This part closes the gear room of a model aircraft servo and fixes the servo to the airframe. Datum: housing centre in x and y, floor in z; mm.
- Airframe: cut-out 24 x 12, two 1.7 screws 28 apart, seat at z 15.5.
- Ball bearing 5 x 8 x 2 at y 5.9, z 22.6 to 24.6, fitted from below. The shaft above it is 4.8, ends at z 28.3 and needs 2.5 clear for an arm.
- Load: 20 N sideways at z 28.3.
- Gear pin 1.0 at y 0.35, ends at z 23.0; its gear's top is at z 21.05.
- Radial stop pin, 1.0, in a 7.0 collar on the shaft at z 21.5, reaching 4.6 from the axis; stop it 90° either side of +y.
- Wheels up to 9.0 across: at y 5.9 up to z 20.8, at y 0.35 up to z 18.4.
- Middle case: 11.32 x 23.42 at the seam, lip 0.40 inside, to z 16.1.
- Four 1.2 thread-cutting screws at (±4.2, ±10.25), tips at z 19.8.
- Label 8 x 6 x 0.1. Dust. 100,000 a year.

The arm's force enters at the bearing and leaves at the mounting screws, so bearing seat and tabs are one moulding in PBT-GF30. Sideways, 20 N acts 12.8 mm above the seat and pulls each screw with about 23 N. Each 1.5 mm tab takes half of that moment as twist: 128 / (0.3 x 11.3 x 1.5²), about 17 MPa.

The bearing sits in a plain 7.98 mm bore. Only 0.6 mm of wall is left round it in the 9.2 mm boss, so the press is light and even all round. A shoulder above stops the bearing, with a relief over its inner ring.

Two moulded shoulders meet the stop pin at ±90°. They stand 8.04 mm apart so the bearing can pass between them. A boss grips the gear pin in a 0.99 mm hole and holds its gear down. The screws cut into tapered 1.05 mm pilots. The label lies in a recess 0.1 mm deep, and a rebate takes the middle case's lip.

CAD program (build123d, mm):

```python
"""Top case."""

import math
from build123d import *

LENGTH, WIDTH, HEIGHT = 23.6, 11.5, 25.4
CORNER_R = 1.0
EDGE_R = 0.3
BLEND_R = 0.25
WALL, INSIDE_R = 0.8, 0.25
DRAFT = 0.5
LOW_SEAM, HIGH_SEAM = 5.0, 15.5
LIP_W = 0.34
LIP_H = 0.6
TAB_SPAN, TAB_T, TAB_R = 32.0, 1.5, 0.8
TAB_PITCH, TAB_HOLE = 28.0, 2.0             # for a 24 x 12 cut-out and two 1.7 mm tapping screws
SHOULDER_Z = 23.0
CROWN_Z, CROWN_END, CROWN_DRAFT = 24.2, 4.9, 12
CROWN_W, CROWN_NOSE_W = 10.5, 9.6
BEVEL_Y, BEVEL_ANGLE = -9.7, 53
BOSS_D, BOSS_HOLE, BOSS_R = 9.2, 5.2, 0.4
LABEL_W, LABEL_L, LABEL_T, LABEL_R, LABEL_Y, LABEL_PLAY = 8.0, 6.0, 0.1, 0.5, -6.1, 0.1
DECK_Z = 14.55
BREAK, LEAD_IN = 0.1, 0.3
SCREW_D = 1.2
SCREW_X = 4.2
SCREW_Y = 10.25
SCREW_PILOT = 1.05
PILOT_END = 21.8
GEAR_POST_R = 1.25
SCREWS = [(sx * SCREW_X, sy * SCREW_Y) for sy in (1, -1) for sx in (1, -1)]
OUTPUT_Y = 5.9
CENTRES = 5.55
PIN_Y = OUTPUT_Y - CENTRES
FACE_1, FACE_2, FACE_3, FACE_4 = 0.8, 0.8, 1.2, 2.0
FILM, WHEEL_GAP = 0.05, 0.4
PAD_H = 0.2
GEAR_1_Z = DECK_Z + PAD_H + FILM
GEAR_2_Z = GEAR_1_Z + FACE_1 + WHEEL_GAP
GEAR_3_Z = GEAR_2_Z + FACE_2 + WHEEL_GAP
OUTPUT_Z = GEAR_3_Z + FACE_3 + WHEEL_GAP
PIN_BOSS_Z = OUTPUT_Z + FACE_4 + 0.3
PIN_D, PIN_L, PIN_Z, PIN_BOSS_D = 1.0, 9.0, 14.0, 2.6
PIN_GRIP, PIN_END_GAP = 0.01, 0.2           # the pin is tight in blind holes in the deck and the top case
BEARING_D = 8.0
BEARING_W = 2.0
BEARING_Z = 22.6
SEAT_PRESS = 0.02
RELIEF_D = 7.0                                          # over the bearing's inner ring
STOP_W, STOP_L, STOP_GAP = 1.0, 2.0, 8.04               # the bearing goes in between the two shoulders
BASE = (Align.CENTER, Align.CENTER, Align.MIN)


def lean(z):
    """How far the draft has drawn the case's sides in at height z; they are widest at the low seam."""
    return abs(z - LOW_SEAM) * math.tan(math.radians(DRAFT))


def case_outline(z, inset=0.0):
    """The case's section at height z, or a line that far inside it."""
    step = lean(z) + inset
    with BuildSketch(Plane.XY.offset(z), mode=Mode.PRIVATE) as outline:
        RectangleRounded(WIDTH - 2 * step, LENGTH - 2 * step, CORNER_R - step)
    return outline.sketch


def room(mouth, floor, post_r):
    """The drafted room inside the walls and between the four screw posts, from height mouth to height floor."""
    step = lean(mouth) + WALL
    with BuildPart(mode=Mode.PRIVATE) as hollow:
        with BuildSketch(Plane.XY.offset(mouth)):
            Rectangle(WIDTH - 2 * step, LENGTH - 2 * step)
        extrude(amount=floor - mouth, taper=DRAFT)
        with BuildSketch(Plane.XY.offset(floor)):
            with Locations(*SCREWS):
                Circle(post_r)
        extrude(amount=mouth - floor, taper=DRAFT, mode=Mode.SUBTRACT)
        fillet(hollow.edges() - edges_at(hollow, mouth), INSIDE_R)
    return hollow.part


def edges_at(part, z):
    return part.edges().filter_by(lambda e: abs(e.bounding_box().min.Z - z) < 1e-3 and e.bounding_box().size.Z < 1e-3)


def bevel_plane(inset=0.0):
    """The slope at the motor end of the top; its normal points out of the case."""
    normal = Vector(0, -math.sin(math.radians(BEVEL_ANGLE)), math.cos(math.radians(BEVEL_ANGLE)))
    return Plane(Vector(0, BEVEL_Y, CROWN_Z) - normal * inset, x_dir=(1, 0, 0), z_dir=normal)


def gear_room():
    """The hollow of the top case."""
    with BuildPart(mode=Mode.PRIVATE) as hollow:
        add(room(HIGH_SEAM, SHOULDER_Z - WALL, GEAR_POST_R))
        near, far = -SCREW_Y + GEAR_POST_R + 0.3, CROWN_END - 1.2
        with BuildSketch(Plane.XY.offset(SHOULDER_Z - WALL)):
            with Locations((0, (near + far) / 2)):
                RectangleRounded(CROWN_NOSE_W - 2.0, far - near, 0.4)
            with Locations((0, OUTPUT_Y)):
                Circle(BEARING_D / 2 + WALL, mode=Mode.SUBTRACT)
        extrude(amount=CROWN_Z - LABEL_T - SHOULDER_Z)
        split(bisect_by=bevel_plane(WALL), keep=Keep.BOTTOM)
    return hollow.part


with BuildPart() as top:
    # Body, crown and end bevel
    extrude(case_outline(HIGH_SEAM), SHOULDER_Z - HIGH_SEAM, taper=DRAFT)
    fillet(edges_at(top, SHOULDER_Z), EDGE_R)
    with BuildSketch(Plane.XY.offset(SHOULDER_Z)):
        Polygon((-CROWN_NOSE_W / 2, -LENGTH / 2), (CROWN_NOSE_W / 2, -LENGTH / 2), (CROWN_W / 2, CROWN_END), (-CROWN_W / 2, CROWN_END), align=None)
        fillet(vertices().group_by(Axis.Y)[-1], 0.7)
    extrude(amount=CROWN_Z - SHOULDER_Z, taper=CROWN_DRAFT)
    fillet(edges_at(top, CROWN_Z), EDGE_R)
    split(bisect_by=bevel_plane(), keep=Keep.BOTTOM)
    fillet(top.faces().filter_by(bevel_plane())[0].edges(), BLEND_R)
    # Output boss
    with BuildSketch(Plane.XY.offset(SHOULDER_Z)):
        with Locations((0, OUTPUT_Y)):
            Circle(BOSS_D / 2)
    extrude(amount=HEIGHT - SHOULDER_Z, taper=2 * DRAFT)
    fillet(edges_at(top, HEIGHT), BOSS_R)
    # Mounting tabs
    with BuildPart() as tabs:
        with BuildSketch(Plane.XY.offset(HIGH_SEAM)):
            RectangleRounded(WIDTH - 2 * lean(HIGH_SEAM), TAB_SPAN, TAB_R)
        extrude(amount=TAB_T, taper=DRAFT)
        fillet(edges_at(tabs, HIGH_SEAM + TAB_T), BLEND_R)
    with BuildSketch(Plane.XY.offset(HIGH_SEAM)):
        with GridLocations(1, TAB_PITCH, 1, 2):
            Circle(TAB_HOLE / 2)
    extrude(amount=TAB_T, mode=Mode.SUBTRACT)
    # Label recess
    with BuildSketch(Plane.XY.offset(CROWN_Z)):
        with Locations((0, LABEL_Y)):
            RectangleRounded(LABEL_W + 2 * LABEL_PLAY, LABEL_L + 2 * LABEL_PLAY, LABEL_R + LABEL_PLAY)
    extrude(amount=-LABEL_T, mode=Mode.SUBTRACT)
    # Gear room and the rebate for the middle case's lip
    add(gear_room(), mode=Mode.SUBTRACT)
    extrude(case_outline(HIGH_SEAM, LIP_W), LIP_H, taper=DRAFT, mode=Mode.SUBTRACT)
    # Boss of the gear pin
    pin_r = (PIN_D - PIN_GRIP) / 2
    with Locations((0, PIN_Y, PIN_BOSS_Z)):
        Cylinder(PIN_BOSS_D / 2, CROWN_Z - WALL - PIN_BOSS_Z, align=BASE)
        Cylinder(pin_r, PIN_Z + PIN_L + PIN_END_GAP - PIN_BOSS_Z, align=BASE, mode=Mode.SUBTRACT)
        Cone(pin_r + LEAD_IN, pin_r, LEAD_IN, align=BASE, mode=Mode.SUBTRACT)
    # Lead-in of the bearing seat, and the two shoulders that the stop pin meets
    seat_r, ceiling, bearing_top = (BEARING_D - SEAT_PRESS) / 2, SHOULDER_Z - WALL, BEARING_Z + BEARING_W
    with Locations((0, OUTPUT_Y, ceiling)):
        Cone(seat_r + LEAD_IN, seat_r, LEAD_IN, align=BASE, mode=Mode.SUBTRACT)
    with Locations((0, OUTPUT_Y - PIN_D / 2, PIN_BOSS_Z)):
        with GridLocations(STOP_GAP + STOP_W, 1, 2, 1):
            Box(STOP_W, STOP_L, BEARING_Z - PIN_BOSS_Z, align=(Align.CENTER, Align.MAX, Align.MIN))
    # Bearing seat, with a relief over the inner ring
    with BuildSketch(Plane.XZ.offset(-OUTPUT_Y)):
        Polygon((0, ceiling), (seat_r, ceiling), (seat_r, bearing_top), (RELIEF_D / 2, bearing_top), (RELIEF_D / 2, bearing_top + BREAK),
                (BOSS_HOLE / 2, bearing_top + BREAK), (BOSS_HOLE / 2, HEIGHT), (0, HEIGHT), align=None)
    revolve(axis=Axis((0, OUTPUT_Y, 0), (0, 0, 1)), mode=Mode.SUBTRACT)
    # Pilot holes of the case screws
    with Locations(*((x, y, HIGH_SEAM + LIP_H) for x, y in SCREWS)):
        Cone(SCREW_PILOT / 2, SCREW_PILOT / 2 - 0.04, PILOT_END - HIGH_SEAM - LIP_H, align=BASE, mode=Mode.SUBTRACT)
        Cone(SCREW_D / 2 + 0.05, SCREW_PILOT / 2 - 0.05, 0.3, align=BASE, mode=Mode.SUBTRACT)

result = top.part
```
